This part joins a ceiling-hung two-arm robot to the line's frame; positions (x right, y back, z up, mm) count from midway between the shoulder axes. Two gear units seat from behind at (±115, −77, 0) with a 152 spigot and twelve M6 on 168; nine 18 mm posts with M12 bolts stand on z 210 at x 0, ±128 and y −137, −61, 15, with 10 mm dowels at x ±64, y −61; rod clevises with two M10 and two 10 mm dowels seat on y −35 round pivots at (±201, 155); and M10 crash buffers, 36 across, push with 32 kN at (±29, −26, −79), facing outward, and (±137, −26, 115), facing 59° down. It also takes 10 mm zeroing pins at (±188.5, −38, −74.3), a guard's M6 screws, the earth wire's M6 screw at (−64, −155, 172), M10 lifting eyes and G1/8 air; 100 a year.

Everything hangs on this piece, and the buffers strike it with 32 kN, so it must be stiff and not brittle: ductile iron, sand cast. A pattern pays at 100 a year, where a weldment would need thick plates and the same machining.

A 48 mm wall carries the gear units and a 47 mm deep flange the posts. Both are drawn from a parting plane in the wall's middle with 1.5° of draft. The upper buffers' lugs grow out of the flange. A tongue between the lower buffers takes their blows: 32 kN at 49 mm from the wall, on a root of about 69 × 41 mm, gives some 50 MPa.

Only working faces are milled, among them the ceiling face, the front, clevis pads, buffer seats, and 182 mm spot faces round the bored gear seats. The buffers' rooms are cut down to y −48, with a 4 mm radius at the tongue's root. The air port goes straight through the wall, with a thread at each face.

CAD program (CadQuery, mm):

```python
"""Base."""

import math
import cadquery as cq

SHOULDER_X = 115  # each shoulder from the middle
ARM_L = 380
ARM_ANGLE = -1.8  # as drawn, from level
ARM_RANGE = (-94, 36)  # software limits, from level: 130 degrees, centred in the 146 that the rod's pivots leave the arm (-102.6 to 43.4)
OVERTRAVEL = 0.25  # from the limits to the buffers' first touch
ZERO_TURNS = 3
LEVER = (86, 155)  # rod pivots from shoulder and elbow: out, up
LEAD = 0.5  # lead-in chamfer
LIGHT_PRESS = 0.02
PITCH = {3: 0.5, 4: 0.7, 6: 1, 8: 1.25, 10: 1.5, 12: 1.75}
TAP_DRILL = {3: 2.5, 4: 3.3, 6: 5, 8: 6.8, 10: 8.5, 12: 10.2}
DOWEL_IN = 7
PIN_HOLE_D = 10
PIN_HOLE_DEPTH = 15
DRILL_POINT = 0.3  # 118 degree point, over the diameter
DRAFT, CAST_R, STOCK = 1.5, 3, 3
WALL_Y = (-123, -75)  # drive wall
PARTING_Y = sum(WALL_Y) / 2
WALL_X, WALL_Z, WALL_R = 217, (-96, 165), 16
TOP_X, TOP_Y, TOP_Z = 148, (-155, 50), (163, 210)  # ceiling flange
TOP_STOCK = 5.5
NECK_X, NECK_Z = 164, (167, 198)  # seats of the lifting eyes
EYE_Y, EYE_Z, EYE_DEPTH = -140, 182, 20  # the ring turns clear of the wall's shoulder
FOOT_X, FOOT_W = 165, 40  # pads for the cover's lower screws
RIBS, RIB_Z = [(15, 35, 82), (195, 212, 146)], -66  # each side of the reducers: from x, to x, top; the inner ones leave room for a key
PAD_Y, LUG_Y = -35, -4  # face of the anchors' pads; end of the lugs that carry the buffers
STOP_Y, STOP_TOP = -48, 126  # floor of the room for the buffers, and its upper edge under the anchor
ANCHOR_PAD = [(130, 110), (198, 110, 6), (198, 160, 6), (165, 160, 6), (146, 175), (130, 175)]
UPPER_LUG = [(104, 97, 5), (119, 97, 10), (164, 124, 3), (141, 137, 5), (141, 175), (72, 175), (72, TOP_Z[0]), (85, TOP_Z[0], 5)]  # it grows out of the ceiling flange
PAD_EDGE = [(136, 133, 10), (136, 163, 10), (150, 163, 3), (150, 185)]  # where the pad's machining stops beside lug and flange
TONGUE, TONGUE_ROOT_R = [(35, WALL_Z[0]), (35, -54, 6)], 4  # half of the lug between the lower buffers
ZERO_BOSS_D, ZERO_Y = 24, -38
CAP_RELIEF_D, CAP_RELIEF_H = 44, 5
POSTS = [(x, y) for y in (-137, -61, 15) for x in (-128, 0, 128)]
POST_D = 18
POST_SEAT = 5
FRAME_DOWELS = [(x, -61) for x in (-64, 64)]
SEAT_Y, SEAT_D = -77, 182  # spot face for the reducer's flange
CARRIER_SCREWS = [(x, 190) for x in (-100, -40, 40, 100)]
EARTH_STUD = (-64, 172)
M6_DEPTH, M10_DEPTH, M12_DEPTH, BUFFER_DEPTH = 13, 23, 24, 13
AIR_OUTLET, AIR_SEAT_D, AIR_SEAT_H, AIR_DEPTH = (54, 120), 24, 2, 9  # a port in each face of the wall
PORT_THREAD = 9.73
PORT_DRILL = 8.8
RATIO = 50
FLANGE_PCD = 168
SPIGOT_D = 152
BUFFER_D = 36
BUFFER_LAYERS = (4, 20, 4)
BUFFER_REACH, BUFFER_Y = 78, -26  # along the arm's edge; it meets the arm's heel, 39 from the middle of the output bearing
COVER_T = 2
COVER_Z = (-100, 174)
HUB_R, TIP_R = 59, 26
ZERO_HOLE = (97, -39)
ANCHOR_SCREWS, ANCHOR_DOWELS = [(-51, -17), (-35, -8)], [(-50, -2), (-26, -19)]
ANCHOR_DOWEL_D = 10
ANCHOR_DOWEL_L = 30


def polar(radius, angle, centre=(0, 0)):
    return (centre[0] + radius * math.cos(math.radians(angle)), centre[1] + radius * math.sin(math.radians(angle)))


def ring_of(pcd, count, start=0, centre=(0, 0)):
    return [polar(pcd / 2, start + 360 * k / count, centre) for k in range(count)]


def both_hands(points):
    return [(side * x, z) for side in (1, -1) for x, z in points]


def buffer_seat(angle, way):
    """The middle of the seat of a buffer that the arm's edge meets past this angle, and the angle that it faces."""
    edge = angle + way * (OVERTRAVEL - math.degrees(math.asin((HUB_R - TIP_R) / ARM_L)))
    return polar(HUB_R + sum(BUFFER_LAYERS), edge + 90 * way, polar(BUFFER_REACH, edge, (SHOULDER_X, 0))), edge - 90 * way


ANCHOR_AT = (SHOULDER_X + LEVER[0], LEVER[1])
BUFFER_SEATS = [buffer_seat(*stop) for stop in zip(ARM_RANGE, (-1, 1))]
ZERO_ANGLE = ARM_ANGLE - ZERO_TURNS * 360 / RATIO
ZERO_AT = polar(ZERO_HOLE[1], ZERO_ANGLE + 90, polar(ZERO_HOLE[0], ZERO_ANGLE, (SHOULDER_X, 0)))
AIR_SEATS_Y = (WALL_Y[0] + AIR_SEAT_H, WALL_Y[1] - AIR_SEAT_H)
SHOULDERS_AT = both_hands([(SHOULDER_X, 0)])
BASE_REDUCER_SCREWS = [p for centre in SHOULDERS_AT for p in ring_of(FLANGE_PCD, 12, 15, centre)]
BASE_ANCHOR_SCREWS = both_hands([(ANCHOR_AT[0] + x, ANCHOR_AT[1] + z) for x, z in ANCHOR_SCREWS])
BASE_ANCHOR_DOWELS = both_hands([(ANCHOR_AT[0] + x, ANCHOR_AT[1] + z) for x, z in ANCHOR_DOWELS])
FEET = both_hands([(FOOT_X, PARTING_Y)])
FOOT_Z = COVER_Z[0] + COVER_T
ANCHOR_DOWEL_SEAT_D = ANCHOR_DOWEL_D - LIGHT_PRESS
UP, DOWN, FRONT, REAR, RIGHT, LEFT = (0, 0, 1), (0, 0, -1), (0, -1, 0), (0, 1, 0), (1, 0, 0), (-1, 0, 0)


def spots(out, level, points):
    """Points on the face that looks toward out; each gives the two other coordinates."""
    k = [abs(v) for v in out].index(1)
    return [(*p[:k], level, *p[k:]) for p in points]


def facing(out, level, points):
    return [cq.Location(cq.Plane(origin=p, normal=out)) for p in spots(out, level, points)]


def turned(profile):
    """A body of revolution: (radius, z) about Z."""
    return cq.Workplane("XZ").polyline(profile).close().revolve(360, (0, 0, 0), (0, 1, 0))


def at(places, cutter):
    """Copies of a cutter, one at each place."""
    return cq.Compound.makeCompound([cutter.val().moved(place) for place in places])


def drill_depth(d, depth):
    """Depth at full diameter of the core hole under a blind thread."""
    return depth + 2 * PITCH[d]


def plain_hole(d, depth):
    return turned([(0, 0), (d / 2, 0), (d / 2, -depth), (0, -depth)])


def tapped_hole(d, depth):
    r, deep = TAP_DRILL[d] / 2, drill_depth(d, depth)
    return turned([(0, 0), (d / 2, 0), (d / 2, -depth), (r, -depth), (r, -deep), (0, -deep - 2 * r * DRILL_POINT)])


def seat(d, depth):
    """A bored or reamed hole with its lead-in."""
    return turned([(0, 0), (d / 2 + LEAD, 0), (d / 2, -LEAD), (d / 2, -depth), (0, -depth)])


def dowel_hole(d, depth):
    return turned([(0, 0), (d / 2 + LEAD, 0), (d / 2, -LEAD), (d / 2, -depth - 1), (0, -depth - 1 - d * DRILL_POINT)])


def block(xs, ys, zs):
    return cq.Workplane(origin=(xs[0], ys[0], zs[0])).box(xs[1] - xs[0], ys[1] - ys[0], zs[1] - zs[0], centered=False)


def rounded(corners, y=0):
    """A polygon of corners (x, z) or (x, z, radius), in the plane at y."""
    steps = []
    for before, corner, after in zip(corners[-1:] + corners[:-1], corners, corners[1:] + corners[:1]):
        tip = cq.Vector(*corner[:2])
        if len(corner) == 2:
            steps.append([tip])
            continue
        r = corner[2]
        back = (cq.Vector(*before[:2]) - tip).normalized()
        ahead = (cq.Vector(*after[:2]) - tip).normalized()
        half = back.getAngle(ahead) / 2
        run = r / math.tan(half)
        middle = tip + (back + ahead).normalized() * (r / math.sin(half) - r)
        steps.append([tip + back * run, middle, tip + ahead * run])
    start = steps[-1][-1]
    path = cq.Workplane("XZ", origin=(0, y, 0)).moveTo(start.x, start.y)
    for first, *arc in steps:
        path = path.lineTo(first.x, first.y)
        if arc:
            path = path.threePointArc(*[(p.x, p.y) for p in arc])
    return path.close()


def mirrored(half):
    """The corners of a symmetric outline from those of its right half."""
    return half + [(-c[0], *c[1:]) for c in reversed(half)]


def drafted(corners, to_y):
    """A part of the casting, drawn from the parting to the plane to_y."""
    part = rounded(corners, PARTING_Y).extrude(abs(to_y - PARTING_Y), taper=DRAFT)
    return part if to_y < PARTING_Y else part.mirror("XZ", (0, PARTING_Y, 0))


def buffer_places():
    return [cq.Location(cq.Plane((s * x, BUFFER_Y, z), REAR, (s * polar(1, angle)[0], 0, polar(1, angle)[1]))) for s in (1, -1) for (x, z), angle in BUFFER_SEATS]


def on_upper_seat(along):
    """A point in the plane of the upper buffer's seat, so far outward from its middle."""
    middle, angle = BUFFER_SEATS[1]
    return polar(along, angle + 90, middle)


def pad_outline():
    """What is machined down to the anchor's pad: the room before the upper buffer's seat, and the room for the anchor."""
    start = on_upper_seat(-BUFFER_D)
    return [start, on_upper_seat(BUFFER_D / 2), *PAD_EDGE, (WALL_X, PAD_EDGE[-1][1]), (WALL_X, start[1])]


def stop_outline():
    """What is machined deeper, for the upper buffer."""
    (_, z), angle = BUFFER_SEATS[1]
    start, corner = on_upper_seat(-BUFFER_D), on_upper_seat((STOP_TOP - z) / polar(1, angle + 90)[1])
    return [start, (*corner, PAD_EDGE[0][2]), (WALL_X, STOP_TOP), (WALL_X, start[1])]


def wall_half(to_y):
    """The drive wall with its feet and necks, from the parting to one of its faces."""
    low, high = WALL_Z
    neck, foot = NECK_X + STOCK + 1, FOOT_Z - STOCK - 1
    panel = mirrored([(WALL_X, low, WALL_R), (WALL_X, high, WALL_R), (neck, high, 2), (neck, NECK_Z[1], 5)])
    # the feet's flanks run on into the wall
    pad = [(FOOT_X - FOOT_W / 2 - 18, low + 12), (FOOT_X - FOOT_W / 2, foot), (FOOT_X + FOOT_W / 2, foot), (FOOT_X + FOOT_W / 2 + 18, low + 12)]
    feet = drafted(pad, to_y)
    return drafted(panel, to_y).union(feet).union(feet.mirror("YZ"))


def base_casting():
    """The base as it leaves the sand, without its two cored openings."""
    top = TOP_Z[1] + TOP_STOCK
    neck = NECK_X + STOCK + 1
    flange = mirrored([(TOP_X, TOP_Z[0], 6), (TOP_X, top, 6)])
    ears = mirrored([(TOP_X, TOP_Z[0], 6), (TOP_X + 6, NECK_Z[0] + 2, 6), (neck, NECK_Z[0] + 2), (neck, NECK_Z[1], 5)])
    crown = mirrored([(TOP_X, sum(NECK_Z) / 2), (TOP_X, top, 6)])  # the flange above the ears
    ribs = [[(x0, RIB_Z, 6), (x1, RIB_Z, 6), (x1, z1, 6), (x0, z1, 6)] for x0, x1, z1 in RIBS]
    high = ZERO_Y + STOCK - PARTING_Y
    boss = cq.Workplane(obj=cq.Solid.makeCone(
        ZERO_BOSS_D / 2, ZERO_BOSS_D / 2 - high * math.tan(math.radians(DRAFT)), high,
        cq.Vector(ZERO_AT[0], PARTING_Y, ZERO_AT[1]), cq.Vector(*REAR)))

    walls = [wall_half(y) for y in WALL_Y]
    front = drafted(ears, TOP_Y[0] - STOCK).union(drafted(crown, TOP_Y[0] - STOCK))
    casting = walls[0].union(walls[1]).union(front).union(drafted(flange, TOP_Y[1]))
    for corners, to_y in (*[(rib, TOP_Y[0] - STOCK) for rib in ribs], (ANCHOR_PAD, PAD_Y + STOCK), (UPPER_LUG, LUG_Y)):
        part = drafted(corners, to_y)
        casting = casting.union(part).union(part.mirror("YZ"))
    casting = casting.union(boss).union(boss.mirror("YZ")).union(drafted(mirrored(TONGUE), LUG_Y))

    # where ribs, lugs and flange stand on the wall, but not the wall's own rim
    for y, wall, end in zip(WALL_Y, walls, ("<Y", ">Y")):
        rim = wall.faces(end).val().outerWire()

        def is_root(edge):
            points = edge.positions([0, 0.5, 1])
            return all(abs(p.y - y) < 0.01 for p in points) and rim.distance(cq.Vertex.makeVertex(*points[1].toTuple())) > 0.1

        casting = casting.edges().filter(is_root).fillet(CAST_R)

    # the root of each ear
    x, z, r = TOP_X, NECK_Z[1], CAST_R + 1
    for y in (TOP_Y[0] - STOCK, WALL_Y[1]):
        root = drafted([(x - r, z - r), (x + 2 * r, z - r), (x + 2 * r, z), (x, z, CAST_R), (x, z + 2 * r), (x - r, z + 2 * r)], y)
        casting = casting.union(root).union(root.mirror("YZ"))
    return casting


far = 300
# machined faces: ceiling, front, pads, feet and the seats of the lifting eyes
base = base_casting().intersect(block((-far, far), (TOP_Y[0], far), (FOOT_Z, TOP_Z[1])))
for outline, y in ((pad_outline(), PAD_Y), (stop_outline(), STOP_Y)):
    room = rounded(outline, y).extrude(-far)
    base = base.cut(room).cut(room.mirror("YZ"))
flank = rounded([(STOP_Y - BUFFER_Y, 0, TONGUE_ROOT_R), (far, 0), (far, BUFFER_D), (STOP_Y - BUFFER_Y, BUFFER_D)], -BUFFER_D).extrude(-2 * BUFFER_D)
for place in buffer_places()[::2]:
    base = base.cut(at([place], flank))
eye_seat = block((NECK_X, far), (-far, far), (NECK_Z[0], far))
base = base.cut(eye_seat).cut(eye_seat.mirror("YZ"))

# posts and the frame's dowels
base = (
    base.cut(at(facing(UP, TOP_Z[1], POSTS), seat(POST_D, POST_SEAT)))
    .cut(at(facing(UP, TOP_Z[1] - POST_SEAT, POSTS), tapped_hole(12, M12_DEPTH)))
    .cut(at(facing(UP, TOP_Z[1], FRAME_DOWELS), dowel_hole(PIN_HOLE_D, PIN_HOLE_DEPTH)))
)

# reducer seats, H7
base = (
    base.cut(at(facing(REAR, WALL_Y[1] + CAST_R, SHOULDERS_AT), plain_hole(SEAT_D, WALL_Y[1] + CAST_R - SEAT_Y)))
    .cut(at(facing(REAR, SEAT_Y, SHOULDERS_AT), seat(SPIGOT_D, SEAT_Y - WALL_Y[0] + CAST_R)))
    .cut(at(facing(REAR, SEAT_Y, BASE_REDUCER_SCREWS), tapped_hole(6, M6_DEPTH)))
)

# anchors, buffers, zeroing pins and the air's way through the wall
base = (
    base.cut(at(facing(REAR, PAD_Y, both_hands([ANCHOR_AT])), plain_hole(CAP_RELIEF_D, CAP_RELIEF_H)))
    .cut(at(facing(REAR, PAD_Y, BASE_ANCHOR_SCREWS), tapped_hole(10, M10_DEPTH)))
    .cut(at(facing(REAR, PAD_Y, BASE_ANCHOR_DOWELS), dowel_hole(ANCHOR_DOWEL_SEAT_D, ANCHOR_DOWEL_L - DOWEL_IN)))
    .cut(at(buffer_places(), tapped_hole(10, BUFFER_DEPTH)))
    .cut(at(facing(FRONT, ZERO_Y, both_hands([ZERO_AT])), plain_hole(ZERO_BOSS_D, 2 * STOCK)))
    .cut(at(facing(REAR, ZERO_Y, both_hands([ZERO_AT])), dowel_hole(PIN_HOLE_D, PIN_HOLE_DEPTH)))
)
for out, wall_y, seat_y in zip((FRONT, REAR), WALL_Y, AIR_SEATS_Y):
    base = base.cut(at(facing(out, wall_y, [AIR_OUTLET]), plain_hole(AIR_SEAT_D, AIR_SEAT_H)))
    base = base.cut(at(facing(out, seat_y, [AIR_OUTLET]), plain_hole(PORT_THREAD, AIR_DEPTH)))
base = base.cut(at(facing(REAR, WALL_Y[1], [AIR_OUTLET]), plain_hole(PORT_DRILL, WALL_Y[1] - WALL_Y[0])))

# carrier, earth stud, cover and lifting eyes
base = (
    base.cut(at(facing(FRONT, TOP_Y[0], CARRIER_SCREWS + [EARTH_STUD]), tapped_hole(6, M6_DEPTH)))
    .cut(at(facing(DOWN, FOOT_Z, FEET), tapped_hole(6, M6_DEPTH)))
    .cut(at(facing(RIGHT, NECK_X, [(EYE_Y, EYE_Z)]) + facing(LEFT, -NECK_X, [(EYE_Y, EYE_Z)]), tapped_hole(10, EYE_DEPTH)))
)

result = base
```
